Water enters an electrolyser stack through an earthed steel plate and must cross a live copper collector without touching it. This part lines the way.

- It lies in a 16 mm bore through four layers: steel 8 deep, insulator 5, copper 5, graphite foil 0.1. The total is 18.1 nominal and varies with the layers.
- One end faces the steel floor of the bore, the other a brittle silicon wafer. Each has an 8 mm water hole on the same axis.
- It must seal at both faces, and must never press hard on the silicon.
- It also keeps insulator and collector in line with the plate.
- Deionised water at 3 bar, up to 70 °C; up to 110 V between copper and steel.
- There are four in a stack, so 800 a year.

The silicon decides the length. If the liner filled its bore it would carry clamp load into the wafer, so I make it 18.0 long in 18.1, and face each one to its measured bore. It floats between two bought O-rings, 9 × 2, one at each end.

A counterbore 1.45 deep holds each ring. With half the end play added, the 2 mm cord has 1.5 of room, a squeeze of 25%. The counterbore is 12.75 wide, 0.25 less than the ring, so the ring stays in when the liner is turned face down. The wall outside it is still 1.5.

I choose PEEK, which insulates and keeps its size in hot water, and turn it from rod. The outside is 15.8, close enough to line up the layers. The 8 bore matches the water holes at both ends.

The model, in FreeCAD:

```python
"""Water liner."""

import FreeCAD as App
import Part
from FreeCAD import Vector

INSULATOR_T = 5
COLLECTOR_T = 5
PAD_T = 0.1  # graphite foil of 1.8 g/cm3: thin and dense, so that the end wafers don't bend into it
LINER_SEAT = 8  # depth in the end plate
LINER_PLAY = 0.2  # on the diameter; the liners also locate insulator and collector on the end plate
LINER_END_PLAY = 0.1
LINER_CHAMFER = 0.3
CORD = 2  # O-rings, drawn free; they are squeezed 25%, and 21 to 28% with the liner at one end
RING_RECESS = 1.45  # depth of the counterbore that backs an O-ring from outside
RING_GRIP = 0.25  # the counterbore is this much smaller than its ring, which therefore stays in it face down
WATER = dict(bore=8, liner=16, ring=9)
LINER_L = LINER_SEAT + INSULATOR_T + COLLECTOR_T + PAD_T - LINER_END_PLAY


def ring_recess(port):
    return port["ring"] + 2 * CORD - RING_GRIP


port = WATER

tube = Part.makeCylinder((port["liner"] - LINER_PLAY) / 2, LINER_L)
tube = tube.makeChamfer(LINER_CHAMFER, [e for e in tube.Edges if isinstance(e.Curve, Part.Circle)])
tube = tube.cut(Part.makeCylinder(port["bore"] / 2, LINER_L + 2, Vector(0, 0, -1)))
for z in (0, LINER_L - RING_RECESS):
    tube = tube.cut(Part.makeCylinder(ring_recess(port) / 2, RING_RECESS, Vector(0, 0, z)))

result = tube
Part.show(result)
```
